- A pair of white casement windows for a 1:87 farmhouse, set from inside into a wall 2 mm thick.
- The wall has two openings side by side, centres 10.2 mm apart. Each is 7.8 mm wide and 9.2 mm high at the wall's back and narrows outward by 1 degree a side.
- The windows should sit visibly back from the wall's face and show small panes.
- A clear pane, 20 x 11 x 0.2 mm, goes on behind and covers both.
- On the wall's back, a lip leaves 9 mm free above the centre of the openings.
- A 20 N grip on the wall can fall on the window and push it inward.
- Seven go into each house: 70,000 a year.

One moulding fills both openings, which halves the pieces to handle and keeps the pair level. Two bodies of 7.56 x 8.96 mm stand on a common flange, 0.12 mm clear of the openings a side and with the same 1 degree of taper.

The flange is 20.6 x 11.8 mm and 0.9 mm thick. It stops the frame 0.6 mm behind the wall's face, hides the gap and carries the pane. It has about 100 mm² of seam on the wall, so a 20 N push is only 0.2 MPa.

White HIPS, injection moulded, fills thin sections and can be cemented to a polystyrene wall. The outer frame is 1.1 mm wide. The glazing bars are 0.8 mm wide and 1 mm deep, and stand 0.4 mm behind the frame's face. They can't carry 20 N alone, so a fingertip on them is to be tested. They make four panes in each window. The gate is on the flange, out of sight.

The part in FreeCAD (millimetres):

```python
"""Twin window."""

import math

import FreeCAD as App
import Part
from FreeCAD import Vector

wall = 2
play = 0.12
draft = 1
window, window_spacing, window_corner = (7.8, 9.2), 10.2, 0.8
twin = [(-window_spacing / 2, 0), (window_spacing / 2, 0)]
stile, bar, bar_recess, upper_light = 1.1, 0.8, 0.4, 2.3
window_recess = 0.6
flange, flange_lap = 0.9, 1.3


def rectangle(width, length, place, level):
    """A closed rectangular wire, centred on a place at a level."""
    x, y = place
    corners = [(-1, -1), (1, -1), (1, 1), (-1, 1), (-1, -1)]
    return Part.makePolygon(
        [Vector(x + i * width / 2, y + j * length / 2, level) for i, j in corners]
    )


def rounded(width, length, place, level, corner, inset=0):
    """A rectangular wire with round corners, drawn in by an inset."""
    x, y = place
    arcs = []
    for i, j, angle in [(1, 1, 0), (-1, 1, 90), (-1, -1, 180), (1, -1, 270)]:
        centre = Vector(x + i * (width / 2 - corner), y + j * (length / 2 - corner), level)
        arcs.append(Part.makeCircle(corner - inset, centre, Vector(0, 0, 1), angle, angle + 90))
    edges = []
    for arc, following in zip(arcs, arcs[1:] + arcs[:1]):
        edges += [arc, Part.makeLine(arc.Vertexes[-1].Point, following.Vertexes[0].Point)]
    return Part.Wire(edges)


def sunk(size, places, top, depth, angle=draft):
    """Rectangular blocks that hang from a level and narrow downward: the flange and the glazing bars."""
    narrowing = 2 * depth * math.tan(math.radians(angle))
    return [
        Part.makeLoft(
            [
                rectangle(size[0], size[1], place, top),
                rectangle(size[0] - narrowing, size[1] - narrowing, place, top - depth),
            ],
            True,
            True,
        )
        for place in places
    ]


def frame(opening, places, height, corner):
    """An insert that enters its openings from behind. Its flange bears on the panel's back at Z = 0."""
    spread = places[-1][0] - places[0][0]
    width, length = opening[0] - 2 * play, opening[1] - 2 * play
    inset = height * math.tan(math.radians(draft))
    blocks = sunk(
        (opening[0] + spread + 2 * flange_lap, opening[1] + 2 * flange_lap), [(0, 0)], 0, flange
    )
    for place in places:
        foot = rounded(width, length, place, 0, corner)
        head = rounded(width, length, place, height, corner, inset)
        blocks.append(Part.makeLoft([foot, head], True, True))
    body = blocks[0].multiFuse(blocks[1:]).removeSplitter()
    rim = [edge for edge in body.Edges if edge.CenterOfMass.z > height - 1e-4]
    return body.makeFillet(corner / 3, rim)


height = wall - window_recess
bars = height - bar_recess
across, tall = [size - 2 * (play + stile) for size in window]
flare = 2 * wall * math.tan(math.radians(draft))

part = frame(window, twin, height, window_corner)
for place in twin:
    for reach in (wall, -wall):
        waist = rectangle(across, tall, place, bars)
        mouth = rectangle(across + flare, tall + flare, place, bars + reach)
        part = part.cut(Part.makeLoft([waist, mouth], True))

# the glazing bars stand back from the frame's face
glazing = sunk((bar, tall + stile), twin, bars, bars)
glazing += sunk(
    (across + stile, bar), [(x, tall / 2 - upper_light - bar / 2) for x, _ in twin], bars, bars
)
part = part.multiFuse(glazing).removeSplitter()

result = part
Part.show(result)
```
